One side of a gimbal's fork holds the motor that tilts a 56 g camera. The other side, a separate piece, holds the camera's second bearing, so both must line up. Datum: the motor's turning face, which lies on the camera's side; z outward along the tilt axis, x toward the rear. The motor is 20 mm across and 8 long. Its fixed end has a spigot, 7.98 mm across and 1.6 high, with three M1.6 threads at a radius of 7 mm, evenly spaced and one of them opposite the lead. A 1 mm lead leaves its side toward the rear. The crossbar's end face is at z = 3.5, from x = 22 to 26 and 14 mm high. It has M1.6 threads 2 mm to each side of the middle and 1.5 mm dowels 5.2 mm to each side. A cover with a bore 2.9 mm deep, 23.9 mm across at its bottom and 24.04 at its mouth, slips over the outer end. Peak torque 20 mN m. 3,000 a year.

Alignment matters more than strength here. I die-cast the arm in A380, which gives thin walls at this volume, and then ream or broach what locates: an 8 mm hole for the motor's spigot and the seats of the dowels.

The drum is 27.4 mm across and starts 0.6 mm from the camera's face, so the camera turns clear of it. Inside it is wider than the motor, which leaves room for the lead; a slot, 3.4 mm wide at the rim and 3.1 at its floor, takes the lead out to the rear. A 1.6 mm end plate carries the three screws. Outside, a 23.8 mm neck takes the cover.

A tab 3 mm thick and 14 mm high runs back to the crossbar. One dowel sits in a 1.51 mm hole. The other has a slot, 1.9 × 1.53 mm, long toward its partner, so the dowels fix position and angle without having to match in distance. Two 1.8 mm holes pass the screws.

CAD program (build123d, mm):

```python
"""Motor arm. The left arm holds the pitch motor, the right one the idler bearing; two dowels on the roll bar line each up, one in a hole and one in a slot."""

import math
from build123d import *

DRAFT = 1
PANCAKE_H = 8
STATOR_SCREW_R = 7
MOTOR_PILOT = 8
DRUM_D = 27.4
DRUM_NECK = 23.8
DRUM_SHOULDER = 6.5
DRUM_PLATE = 1.6
DRUM_GROOVE = 0.9
TAB_T = 3
TAB_H = 14
BAR_Y = (22, 26)
BAR_SCREW = 2
BAR_DOWEL = 5.2
DOWEL_HOLE = 1.51
DOWEL_SLOT = (1.9, 1.53)
CUT = Mode.SUBTRACT
SIDES = (1, -1)


def slope(degrees):
    return math.tan(math.radians(degrees))


def polar(radius, degrees):
    return radius * math.cos(math.radians(degrees)), radius * math.sin(math.radians(degrees))


def pin(d, start, end, at=(0, 0), draft=0.5, plane=Plane.XY):
    """A round post or core pin along the plane's normal: d across at start, narrowing by its draft towards end."""
    base, length = Plane(plane.from_local_coords((*at, start)), x_dir=plane.x_dir, z_dir=plane.z_dir * (1 if end > start else -1)), abs(end - start)
    return Solid.make_cone(d / 2, d / 2 - length * slope(draft), length, base) if draft else Solid.make_cylinder(d / 2, length, base)


def rounded_loop(points, inset=0.0):
    """A closed wire through anticlockwise corners (u, v, radius), moved inward by inset."""
    spots, arcs = [Vector(u, v) for u, v, _ in points], []
    for k, corner in enumerate(spots):
        back, on = (spots[k - 1] - corner).normalized(), (spots[(k + 1) % len(spots)] - corner).normalized()
        half, inward = math.radians(back.get_angle(on)) / 2, (back + on).normalized()
        move = inset if on.cross(back).Z > 0 else -inset
        corner, radius = corner + inward * (move / math.sin(half)), max(points[k][2] - move, 0.15)
        arcs.append((corner + back * (radius / math.tan(half)), corner + inward * (radius / math.sin(half) - radius), corner + on * (radius / math.tan(half))))
    return Wire([edge for k, arc in enumerate(arcs) for edge in (Edge.make_three_point_arc(*arc), Edge.make_line(arc[2], arcs[(k + 1) % len(arcs)][0]))])


def oblong(u, v, radius):
    return [(u[1], v[0], radius), (u[1], v[1], radius), (u[0], v[1], radius), (u[0], v[0], radius)]


def drafted(points, start, end, draft=DRAFT, inset=0.0, plane=Plane.XY):
    """A rounded outline drawn along the plane's normal from start to end, narrowing by its draft."""
    first = plane.offset(start) * rounded_loop(points, inset)
    if not draft:
        return Solid.extrude(Face(first), plane.z_dir * (end - start))
    return Solid.make_loft([first, plane.offset(end) * rounded_loop(points, inset + abs(end - start) * slope(draft))], ruled=True)


def half_section(points):
    """The face to revolve about z, from (radius, z) points; a third number rounds that corner."""
    face = Face(Wire.make_polygon([(p[0], 0, p[1]) for p in points]))
    for r, z, radius in (p for p in points if len(p) == 3):
        face = face.fillet_2d(radius, [face.vertices().sort_by_distance((r, 0, z))[0]])
    return face


def turned(points, plane=Plane.XY):
    return plane * Solid.revolve(half_section(points), 360, Axis.Z)


STATOR_SCREWS = [polar(STATOR_SCREW_R, a) for a in (60, 180, 300)]
DRUM_RIM, DRUM_END, TAB_Z = 0.6, PANCAKE_H + DRUM_PLATE, (DRUM_SHOULDER - TAB_T, DRUM_SHOULDER)
DRUM_PARTING, IDLER = sum(TAB_Z) / 2, (6, 10, 3, 3)  # a flanged bearing MF106, and the height of its seat
IDLER_SEAT = IDLER[1] - 0.01


def drum_body():
    r, neck, step = DRUM_D / 2, DRUM_NECK / 2, DRUM_SHOULDER - DRUM_GROOVE
    return turned([(0, DRUM_RIM), (r - 0.7, DRUM_RIM), (r - 0.15, DRUM_RIM + 0.6), (r, DRUM_PARTING), (r - 0.02, step), (r - DRUM_GROOVE, step), (r - DRUM_GROOVE - 0.02, DRUM_SHOULDER), (neck + 0.05, DRUM_SHOULDER), (neck - 0.05, DRUM_END, 0.5), (0, DRUM_END)])


def motor_room(grow=0.0):
    return turned([(0, -1), (12.2 + grow, -1), (11.85 + grow, 4.9 + grow), (10.5 + grow, 4.9 + grow), (10.3 + grow, PANCAKE_H + grow, 0.5), (0, PANCAKE_H + grow)])


def idler_room(grow=0.0):
    boss = IDLER[1] / 2 + 1.6 - grow
    return turned([(0, IDLER[3] - grow), (boss, IDLER[3] - grow), (boss + 0.1, 2.1 - grow), (10.1 + grow, 2.1 - grow), (10.5 + grow, DRUM_END + 1), (0, DRUM_END + 1)])


def cable_slot(inner=9):
    return drafted(oblong((inner, 16), (-1.8, 1.8), 0.6), -1, TAB_Z[0], 3)


motor = True
drilled = True

seat = MOTOR_PILOT if motor else IDLER_SEAT
with BuildPart() as arm:
    add(drum_body())
    add(drafted([(8, -TAB_H / 2 - 1, 1), (BAR_Y[0] - 3, -TAB_H / 2, 8), (BAR_Y[1], -TAB_H / 2, 0.8), (BAR_Y[1], TAB_H / 2, 0.8), (BAR_Y[0] - 3, TAB_H / 2, 8), (8, TAB_H / 2 + 1, 1)], *TAB_Z, 0))
    add([motor_room() if motor else idler_room(), cable_slot(9 if motor else 7)], mode=CUT)
    add(pin(seat if drilled else seat - 0.6, -1, DRUM_END, draft=0), mode=CUT)
    if drilled:
        add([pin(1.8, 0, DRUM_END, at, 0) for at in STATOR_SCREWS * motor + [(sum(BAR_Y) / 2, side * BAR_SCREW) for side in SIDES]], mode=CUT)
        with BuildSketch():
            with Locations((sum(BAR_Y) / 2, BAR_DOWEL)):
                Circle(DOWEL_HOLE / 2)
            with Locations((sum(BAR_Y) / 2, -BAR_DOWEL)):
                SlotOverall(*DOWEL_SLOT, rotation=90)
        extrude(amount=DRUM_END, mode=CUT)

result = arm.part
```
